When the dust bin of a robot vacuum is carried to the waste, dirt must not fall back out of its inlet. The inlet is an upward-facing opening in the bin's floor, 14.5 mm long and 47.8 mm wide. From its front edge, a flat land runs 3.7 mm forward to the bin's wall; behind and at the sides the rim is 1.5 mm wide. The part must open by about 80° under suction alone, close by itself when the fan stops, and stay within the 17 mm of height under the bin's lid. Dust, hair and some damp pass it daily. 200,000 bins are made a year.

A hinged plate would need a pin and would jam on hair. A piece of natural rubber sheet, bonded along one edge, is hinge, valve and seal in one, and a steel-rule die cuts it in one stroke.

It is 19.3 × 50.4 mm. The front 3.5 mm is glued to the land; the rest covers the opening and lands on the rim by 1.3 mm at the back and sides. Raised, the free 15.8 mm stays under the lid.

The sheet is 0.8 mm thick. Suction bends it most at the glued edge and hardly at all at the free one. With rubber of about 2 MPa, bending it through 80° so takes roughly 1.2 N mm at the glued edge, which some 250 Pa across the opening supplies; its own weight adds about 10 Pa. Both are estimates to be tried with the fan. The corners are rounded by 1 mm.

The model, in FreeCAD:

```python
"""Inlet flap. Bonded along its front edge. Suction lifts it, and it keeps the dirt in when the bin is carried.

x points forward, and the opening runs from x = 5.1 to 19.6. The face on z = 0 lies on the land and the rim.
"""

import FreeCAD as App
import Part
from FreeCAD import Vector

WALL = 2
THROAT_X = (5, 21)
THROAT_Y = 24
BIN_X = (-52, 25.5)
FLAP_T = 0.8

x0, x1 = THROAT_X[0] - 1.2, BIN_X[1] - WALL - 0.4
y0, y1 = -THROAT_Y - 1.2, THROAT_Y + 1.2

flap = Part.makeBox(x1 - x0, y1 - y0, FLAP_T, Vector(x0, y0, 0))
corners = [e for e in flap.Edges if e.BoundBox.ZLength > FLAP_T / 2]
flap = flap.makeFillet(1, corners)

result = flap
Part.show(result)
```
